Bolted to the flat face of a toothed pulley, this short crank turns the pulley's motion into the push and pull of a rod that moves a robot arm's elbow. Its M4 rod pin stands in a flanged bush of 6.05 mm outside diameter, 39 mm from the M6 pivot; the pulley has four M3 screws at 12 mm radius and a 16.8 mm centring recess, its belt reaches 29 mm out, and another link turns 7 mm from its face, while a flanged 13 × 5 mm bearing (flange 1.1 mm) carries the crank on the pivot. The rod runs 15.2 mm from the pulley's face, at 38° to 141° to the crank, and can load it with 64 N if the arm is blocked; at 196° above the horizontal the lower edge must lie about 17.5 mm below the pivot, 21 to 38 mm behind it, to press a switch. Output is 100 a year.

Only 7 mm is free between pulley and neighbour, and the bearing's flange needs 1.1 of it. I make the crank a plate 4 mm thick, which leaves the flange 1.9 mm.

The rod pulls 13.2 mm from the plate's middle, and that governs. At 38° the part of the 64 N along the crank is 50 N, which bends the plate with 666 N mm. Just inside the pin's end it is 19 mm wide, so bending makes 666 / 50 mm³ = 13 MPa, with some twist besides. PETG stands that, but not as a thin skin over sparse filling, so the piece is printed solid, on its flat side.

Beyond the belt there is room on the pulley's side. From 31 mm out the crank thickens to 6 mm there, to give the bush a longer grip. The flanks taper in a straight line from hub to tip, so that the lower one lies nearly level on the switch. A conical spigot centres the pulley, and both pivots are reamed in one jig.

CAD program (FreeCAD, mm):

```python
"""The crank. Z is the pivot's axis, and X runs to the rod pin. The pulley's face lies at z = -12, the neighbouring link at z = -5."""

import math
import FreeCAD as App
import Part
from FreeCAD import Vector

CRANK = 39                                  # from the pivot to the rod pin
M3_INSERT = 4
LEAD = 0.4                                  # lead-in of seats and bores
BEARINGS = {    # bore, inner ring, outside, width, flange diameter, flange thickness
    "F686": (6, 8.2, 13, 5, 15, 1.1),
    "F624": (4, 6.9, 13, 5, 15, 1),
    "F626": (6, 9.5, 19, 6, 22, 1.5),
}
BEARING_D = BEARINGS["F686"][2]
PRESS = 0.05                                # interference of the bearing and the bush in their reamed seats
SEAT = BEARING_D - PRESS
PIN_SEAT = 6
PIN_GRIP = 6
CHEEK_IN = 20
SHIM = 1
PULLEY_T = 7
PULLEY_OUT = CHEEK_IN - SHIM
PULLEY_IN = PULLEY_OUT - PULLEY_T
HUB_SCREW_R = 12
SPIGOT_R, SPIGOT_L = 8.3, 1                 # 45 degree cone that centres an arm pulley
LEVER_IN, LEVER_HUB = -8, 16
LEVER_FLANK = ((6.6, LEVER_HUB), (CRANK + 3, 6.5))


def polar(r, angle):
    return r * math.cos(math.radians(angle)), r * math.sin(math.radians(angle))


def both_sides(points):
    """A closed outline from its half above the X axis."""
    return [*points, *[(x, -y) for x, y in reversed(points) if y]]


def prism(points, z0, z1):
    corners = [Vector(x, y, z0) for x, y in points]
    face = Part.Face(Part.makePolygon([*corners, corners[0]]))
    return face.extrude(Vector(0, 0, z1 - z0))


def bore(d, z0, z1, low=0, high=0, at=(0, 0)):
    """The tools for a hole along Z, with lead-in chamfers at its low and high mouth."""
    x, y = at
    tools = [Part.makeCylinder(d / 2, z1 - z0, Vector(x, y, z0))]
    if low:
        tools.append(Part.makeCone(d / 2 + low, d / 2, low, Vector(x, y, z0)))
    if high:
        tools.append(Part.makeCone(d / 2, d / 2 + high, high, Vector(x, y, z1 - high)))
    return tools


HUB_SCREWS = [polar(HUB_SCREW_R, 45 + 90 * k) for k in range(4)]

root, tip = LEVER_FLANK
nose = [(CRANK + 6.5, 3), tip]
lever = prism(both_sides([*nose, root, (-root[0], LEVER_HUB), (-LEVER_HUB, root[0])]), -PULLEY_IN, LEVER_IN)
pin_boss = prism(both_sides([*nose, (CRANK - 5, tip[1]), (CRANK - 8, 3.5)]), LEVER_IN - PIN_GRIP, LEVER_IN)
spigot = Part.makeCone(SPIGOT_R - SPIGOT_L, SPIGOT_R, SPIGOT_L, Vector(0, 0, -PULLEY_IN - SPIGOT_L))
lever = lever.fuse(pin_boss).fuse(spigot).removeSplitter()

holes = bore(SEAT, -PULLEY_IN - SPIGOT_L, LEVER_IN, high=LEAD)
for screw in HUB_SCREWS:
    holes += bore(M3_INSERT, -PULLEY_IN, LEVER_IN, at=screw)
holes += bore(PIN_SEAT, LEVER_IN - PIN_GRIP, LEVER_IN, LEAD, LEAD, at=(CRANK, 0))
for hole in holes:
    lever = lever.cut(hole)

result = lever.removeSplitter()
Part.show(result)
```
